- Seals a servo's lead where it leaves the case (IP66), and keeps it from being pulled out or bent sharply at the edge.
- Datum: the lead's centre, in the outer face of the case's end wall.
- Lead: three 1.5 mm cores side by side, 1.55 mm apart, joined by their insulation.
- Wall: 2.6 mm thick, with a notch 6.3 mm wide. The notch's floor is 1.6 mm below the datum and its top is open.
- A rubber sealing cord crosses the notch and comes down to 1.5 mm above the datum. The joint face of the case is 2.2 mm above it.
- Outside there is room for 8 mm of length and 10 mm of width.
- 50,000 a year, dropped in by hand with the lead already through it.

Everything here seals by squeeze, so the part is soft NBR, compression moulded round a blade with the lead's section.

The neck is 7.2 × 3.7 mm. The notch is 6.3 mm wide, and 3.1 mm remain between its floor and the sealing cord. That squeezes the neck by about an eighth across and a sixth in height. The three holes are 1.3 mm, so they grip the 1.5 mm cores.

A flange on each side of the wall, 1.1 mm thick, stops the grommet from sliding through. The inner one is wider, 8.6 mm against 7.4 mm, because a pull on the lead bears on it. Both end level with the joint face, so they do not hold the case open. The neck is 2.7 mm long, 0.1 mm more than the wall, so it drops in easily.

Outside, a nose of 6.3 × 3.2 mm carries on to 5.3 mm from the wall and eases the lead's bend.

The part in FreeCAD (millimetres):

```python
"""Grommet. Its origin lies on the lead, in the case's end face."""

import math

import FreeCAD as App
import Part
from FreeCAD import Vector

LEAD_IN = 0.3
SEAL_LAND, SEAL_GROOVE = 0.6, 1.15  # from the outside in
SPIGOT = SEAL_LAND + SEAL_GROOVE  # from the wall's outer face to the recess that takes its centring lip
FIT = 0.05  # play a side of that lip
LIP_T = 0.8
CORE_PITCH = 1.55
GROMMET_NOSE, GROMMET_FLANGE = (6.3, 3.2), (7.4, 4.4)
GROMMET_NECK = (7.2, 3.7)
GROMMET_INNER = (8.6, 4.4)
GROMMET_FLANGE_T, GROMMET_L, CORE_WEB, CORE_HOLE = 1.1, 5.3, 0.7, 1.3  # the holes grip the cores
TRAY_WALL = SPIGOT + FIT + LIP_T


def lead_section():
    """The way for three cores side by side, which their insulation joins."""
    r, h = CORE_HOLE / 2, CORE_WEB / 2
    dx = math.sqrt(r**2 - h**2)  # from a core's axis to where the web meets its hole
    a, b = Vector(-CORE_PITCH + dx, 0, h), Vector(-dx, 0, h)
    c, d = Vector(dx, 0, h), Vector(CORE_PITCH - dx, 0, h)
    e, f = Vector(CORE_PITCH - dx, 0, -h), Vector(dx, 0, -h)
    g, i = Vector(-dx, 0, -h), Vector(-CORE_PITCH + dx, 0, -h)
    curves = [
        Part.LineSegment(a, b),
        Part.Arc(b, Vector(0, 0, r), c),
        Part.LineSegment(c, d),
        Part.Arc(d, Vector(CORE_PITCH + r, 0, 0), e),
        Part.LineSegment(e, f),
        Part.Arc(f, Vector(0, 0, -r), g),
        Part.LineSegment(g, i),
        Part.Arc(i, Vector(-CORE_PITCH - r, 0, 0), a),
    ]
    return Part.Face(Part.Wire([curve.toShape() for curve in curves]))


def block(size, y, length, radius=0):
    """A block centred on the lead, from y on, with its edges along y rounded."""
    width, height = size
    box = Part.makeBox(width, length, height, Vector(-width / 2, y, -height / 2))
    if not radius:
        return box
    corners = [e for e in box.Edges if abs(e.CenterOfMass.y - y - length / 2) < 1e-4]
    return box.makeFillet(radius, corners)


lead = lead_section()
grommet = block(GROMMET_FLANGE, -GROMMET_FLANGE_T, GROMMET_FLANGE_T, 0.6)
grommet = grommet.fuse(block(GROMMET_NOSE, -GROMMET_L, GROMMET_L, 0.5)).removeSplitter()
nose_end = [e for e in grommet.Edges if abs(e.CenterOfMass.y + GROMMET_L) < 1e-4]
grommet = grommet.makeFillet(LEAD_IN, nose_end)
neck = block(GROMMET_NECK, 0, TRAY_WALL + 0.1)
inner = block(GROMMET_INNER, TRAY_WALL + 0.1, GROMMET_FLANGE_T, 0.6)  # inner flange
grommet = grommet.fuse(neck).fuse(inner).removeSplitter()
way = lead.translated(Vector(0, -2 * GROMMET_L, 0)).extrude(Vector(0, 4 * GROMMET_L, 0))
grommet = grommet.cut(way).removeSplitter()

result = grommet
Part.show(result)
```
